This is the long bone of a humanoid robot's right thumb. It swings in the palm, carries the thumb's tip, and holds the small servo that bends that tip.

Origin: the middle of the swing joint, whose axis is y.

- Palm: a slot 16.6 mm wide along y, with a 3 mm hinge pin. The bone swings 85°.
- Swing servo: a rod eye 4 wide on a pin 2 mm across and 12 long, at x −5.9, z −5.4.
- Tip: hinged on a 3 mm pin at (51, 47, 0), parallel to z, with a tongue 12 wide and 9.5 in radius. It bends 85°.
- Tip servo: 12 square and 44 long, on a 2 mm pin parallel to z at (22.7, 2.8, 0). It points at the tip and rocks by a degree. Its leads go back to the palm.
- Either servo pulls with up to 105 N.
- Looks like part of a white hand; 30 a year.

Two crossed axes, a pocket for a servo and a rounded outside in one small piece are work for a powder printer: PA12, smoothed and painted white.

The hub is 16 mm wide, which leaves 0.3 on each side in the palm. From it the bone runs out to the tip, 19 wide and with rounded edges. The servo's pocket is 12.6 wide, so walls of 3.2 mm remain. The same walls go on as the fork for the tip's tongue. The pocket has 1.3 mm to spare on each side in the plane in which the servo rocks.

A slot of 4.6 mm through the hub takes the swing servo's eye and lets the leads out. Beside it 12 − 4.6 = 7.4 mm of the 2 mm pin bear on nylon: 105 / (2 × 7.4) = 7.1 MPa. The hinge's hole is 0.2 over its pin, since it turns there; holes for bonded pins are 0.1 over.

The part in build123d (millimetres):

```python
"""Right thumb."""

import math
from build123d import *

DIGIT_RANGE = 85
FINGER_R = (9.5, 8.5, 7, 6)
FINGER_W = (17, 16, 14)
THUMB_W = 19
HAND_PLAY = 0.3  # beside what moves
PIN_PLAY = (0.2, 0.1)  # of a pin in a printed hole that turns on it; in a metal eye, or in the hole that it is bonded in
SERVO = (12, 40, 4)  # square of the case; from its anchor pin to its nose, and to its tail
SERVO_ROD = (3.5, 24, 4)  # diameter, length, width of its eye
SERVO_LEVER, SERVO_ANCHOR = 8, (-7, 0, 52)  # from the joint that it works
THUMB_JOINT, THUMB_LEAN = (51, 47), 25  # out from the root, and on toward the fingers
X, Y, Z = Vector(1, 0, 0), Vector(0, 1, 0), Vector(0, 0, 1)
CUT = Mode.SUBTRACT
FAR = 400  # longer than any piece is wide


def polar(radius, degrees):
    return radius * math.cos(math.radians(degrees)), radius * math.sin(math.radians(degrees))


def at(origin, z_dir=Z, x_dir=None):
    return Plane(origin=origin, z_dir=z_dir, x_dir=x_dir).location


def outline(corners, radius=0):
    """A face through corners (x, y) or (x, y, radius), each rounded."""
    points, edges, ends = [Vector(c[0], c[1]) for c in corners], [], []
    for k, corner in enumerate(points):
        r = corners[k][2] if len(corners[k]) > 2 else radius
        back, on = (points[k - 1] - corner).normalized(), (points[(k + 1) % len(points)] - corner).normalized()
        half = math.acos(back.dot(on)) / 2
        ends.append((corner + back * (r / math.tan(half)), corner + (back + on).normalized() * (r / math.sin(half) - r), corner + on * (r / math.tan(half))))
    for k, (a, m, b) in enumerate(ends):
        if (b - a).length > 1e-6:
            edges.append(Edge.make_three_point_arc(a, m, b))
        if (ends[(k + 1) % len(ends)][0] - b).length > 1e-6:
            edges.append(Edge.make_line(b, ends[(k + 1) % len(ends)][0]))
    return Face(Wire(edges))


def oblong(x0, x1, y0, y1, radius=0):
    return outline([(x0, y0), (x1, y0), (x1, y1), (x0, y1)], radius)


def disc(x, y, radius):
    return Face(Wire.make_circle(radius, Plane((x, y, 0))))


def belted(*circles):
    """The face inside a belt laid round circles (x, y, radius), listed anticlockwise; it passes outside one of negative radius."""
    edges, spans = [], []
    for (x0, y0, r0), (x1, y1, r1) in zip(circles, (*circles[1:], circles[0])):
        spans.append(math.degrees(math.atan2(y1 - y0, x1 - x0) - math.acos((r0 - r1) / math.hypot(x1 - x0, y1 - y0))))
    for k, (x, y, r) in enumerate(circles):
        turn = (spans[k] - spans[k - 1]) % 360 - 360 * (r < 0)
        a, m, b = (Vector(x, y) + Vector(polar(r, spans[k - 1] + turn * t)) for t in (0, 0.5, 1))
        x1, y1, r1 = circles[(k + 1) % len(circles)]
        edges += [Edge.make_three_point_arc(a, m, b), Edge.make_line(b, Vector(x1, y1) + Vector(polar(r1, spans[k])))]
    return Face(Wire(edges))


def prism(face, axis, start, end):
    """A face drawn in (y, z), (x, z) or (x, y), run along the axis X, Y or Z."""
    plane = Plane.YZ if axis == X else Plane.XZ if axis == Y else Plane.XY
    return Solid.extrude(face.moved(Pos(axis * start) * plane.location), axis * (end - start))


def pad(face, axis, start, end, mode=Mode.ADD):
    """Extrudes a sketch, or several, into the piece that is being built."""
    add([prism(f, axis, start, end) for f in (face if isinstance(face, list) else [face])], mode=mode)


def cut(*rooms):
    add([solid for room in rooms for solid in (room if isinstance(room, list) else [room])], mode=CUT)


def digit_point(radius, degrees):
    """A point in a digit's plane. Each lever stands square to what pulls it at half the range."""
    x, z = polar(radius, degrees)
    return Vector(x, 0, z)


SERVO_PIN = digit_point(SERVO_LEVER, 180 + DIGIT_RANGE / 2)


def thumb_joint(side):
    out, on = polar(1, -THUMB_LEAN)
    return at((THUMB_JOINT[0], side * THUMB_JOINT[1], 0), (on, -side * out, 0), (out, side * on, 0))


def pin_hole(place, pin, close, reach=FAR):
    """Along y of the place."""
    add(prism(disc(0, 0, (pin + PIN_PLAY[close]) / 2), Y, -reach, reach).moved(place), mode=CUT)


def leeway(face, width, place=Pos()):
    """Room for something this wide that moves in the plane xz."""
    return prism(face, Y, -width / 2 - HAND_PLAY, width / 2 + HAND_PLAY).moved(place)


def bone(width, soft, *circles):
    solid = prism(belted(*circles), Y, -width / 2, width / 2)
    return solid.fillet(soft, [e for e in solid.edges() if abs(e.center().Y) > width / 2 - 0.1])


def servo_room(place, wide=0):
    """Round the case of a joint's servo, which rocks by a degree."""
    (x, _, z), half = SERVO_ANCHOR, SERVO[0] / 2 + 1.3
    return leeway(oblong(x - half, x + half + wide, 0, z + SERVO[2] + 1), SERVO[0], place)


side = 1

(x, _, z), r, joint = SERVO_ANCHOR, FINGER_R[0], thumb_joint(side)
root = (joint * Pos(SERVO_ANCHOR)).position.X
with BuildPart() as part:
    pad([belted((0, 0, r), (root - 4, 0, r - 2)), disc(SERVO_PIN.X, SERVO_PIN.Z, 3)], Y, -FINGER_W[1] / 2, FINGER_W[1] / 2)
    add([bone(THUMB_W, 2.5, *circles).moved(joint) for circles in (((0, 0, r), (x + 3, z - 8, r - 1)), ((x, 2 * r + 3, r + 0.5), (x, z, r + 0.5)))])
    cut(servo_room(joint), leeway(oblong(-FAR, FAR, -FAR, r + 1), SERVO[0], joint))
    cut(leeway(outline([(-FAR, -FAR), (-2.8, -FAR), (-2.8, 3), (root, 3), (root, 6), (r - 2, 6), (r - 2, FAR), (-FAR, FAR)]), SERVO_ROD[2]))  # for the swing servo's rod, and the tip servo's leads
    pin_hole(Pos(), 3, False, r)
    pin_hole(Pos(SERVO_PIN), 2, True, r)
    pin_hole(joint, 3, True)
    pin_hole(joint * Pos(SERVO_ANCHOR), 2, True)

result = part.part
```
